Inside a vacuum cup's mouth, one piece must lock the soft lip to the bellows' foot and keep film from being sucked up. Take the foot's flat end as zero, up positive. The foot's rubbery hub is 12.4 mm in bore to 1.8, opens at 35° to 13.4 at 2.5, and stays so to 4.2; its mouth is bevelled by 0.3 per side over the first 0.8. Round it the lip has a downward shoulder at zero from 17.7 to 20.2 mm, a pocket 20.2 wide to −0.7, narrowing to a 19.7 throat at −1.3. Nothing may reach lower than −3. The lip pulls down with about 3 N under vacuum. Air flow needs more open area than a 6.7 mm bore, with some left when film covers the middle. The piece is pushed in wet from below and levered out by hand; it must let go well before the next joint above, at about 48 N. Yearly need: 50,000.

It has to be stiff against two rubbery neighbours, slide past them wet and survive repeated levering, so I mould it in acetal.

A sleeve of 12.4 mm fills the hub and stiffens it. Its barb of 13.0 widens the hub by 5 % on a long lead-in and settles behind the ledge. The barb's back is 35° from the axis, so it lets go at an estimated 17 to 24 N, to be tested.

The disc is 20.0 mm, 0.15 per side over the throat, with a 0.5 edge radius to lead it through. Inside that radius a flat 0.65 mm wide carries the lip's shoulder, broken at the five notches. Sleeve and disc are both about 1.2 thick.

The centre is dished down to −1.9, with a 6.2 eye. Five slots, 1.2 wide, cross the disc to its edge; eye and slots give about 42 mm² inside the sleeve, against 35 in a 6.7 bore. The sleeve ties the five segments together. Each slot ends in a 3 mm round notch for a pick. The slots draw straight, and two side slides form the barb.

The part in CadQuery (millimetres):

```python
"""Retainer."""

from math import radians, tan
import cadquery as cq

LEAD_IN = 0.3
HEEL_D, HEEL_LAND, PAD_D = 17.5, 0.2, 16.5  # lower end of the bellows' foot: its rim, that rim's height, and the flat end
RAMP_ANGLE = 20  # the foot's flank between rim and flat end, from the axis
PAD_Z = -HEEL_LAND - (HEEL_D - PAD_D) / 2 / tan(radians(RAMP_ANGLE))  # the flat end, from the top of that rim
LEDGE_Z = 0.2  # where the hub begins to open, also from the top of that rim
DISC_D, DISC_T, DISC_DIP, EYE_D = 20.0, 1.2, 20, 6.2
DISC_EDGE_R = 0.5  # leads the disc through the lip's throat
INSIDE_R = 0.3  # a quarter of the wall
SLOT_COUNT, SLOT_W, SLOT_RISE = 5, 1.2, 0.4
NOTCH_D = 3.0  # a nail or a pick goes in here to lever the retainer out
SLEEVE_D, SLEEVE_BORE, SLEEVE_H, SLEEVE_DRAFT = 12.4, 10.0, 4.2, 1.5  # stiffens the hub of the bellows' foot
CATCH_D, CATCH_TIP_D = 13.0, 12.1  # a long lead-in, so that the hub widens and does not roll
CATCH_BACK = 35  # from the axis: it lets go well before the next joint above


def slope(degrees):
    return tan(radians(degrees))


def half_section(*corners):
    """A half section through corners (r, z) or (r, z, radius of its rounding)."""
    points = [c[:2] for c in corners]
    profile = cq.Sketch().polygon(points + points[:1])
    for c in corners:
        if len(c) > 2:
            profile = profile.reset().vertices(cq.selectors.NearestToPointSelector((c[0], c[1], 0))).fillet(c[2])
    return profile.reset()


bore, catch = SLEEVE_BORE / 2, LEDGE_Z - PAD_Z
dip, peak = (bore - EYE_D / 2) * slope(DISC_DIP), catch + (CATCH_D - SLEEVE_D) / 2 / slope(CATCH_BACK)

# Dished disc, and the sleeve whose barb snaps over the ledge in the bellows' foot
section = half_section(
    (EYE_D / 2, -dip), (EYE_D / 2, -dip - DISC_T, LEAD_IN), (bore, -DISC_T, INSIDE_R), (DISC_D / 2, -DISC_T, LEAD_IN), (DISC_D / 2, 0, DISC_EDGE_R),
    (SLEEVE_D / 2, 0, INSIDE_R), (SLEEVE_D / 2, catch, INSIDE_R), (CATCH_D / 2, peak, LEAD_IN), (CATCH_TIP_D / 2, SLEEVE_H),
    (bore + SLEEVE_H * slope(SLEEVE_DRAFT), SLEEVE_H), (bore, 0, INSIDE_R))
retainer = cq.Workplane("XZ").placeSketch(section).revolve(360, (0, 0, 0), (0, 1, 0))

# Slots let air past a film that covers the eye, and end in notches at the edge
slot = (
    cq.Workplane("YZ")
    .workplane(offset=EYE_D / 2 - SLOT_W)
    .center(0, SLOT_RISE - SLEEVE_H / 2)
    .rect(SLOT_W, SLEEVE_H)
    .extrude(DISC_D / 2)
    .edges("|X")
    .fillet(INSIDE_R)
)
for i in range(SLOT_COUNT):
    retainer = retainer.cut(slot.rotate((0, 0, 0), (0, 0, 1), i * 360 / SLOT_COUNT))
notches = cq.Workplane("XY").polarArray(DISC_D / 2, 0, 360, SLOT_COUNT).circle(NOTCH_D / 2).extrude(-DISC_T)

result = retainer.cut(notches)
```
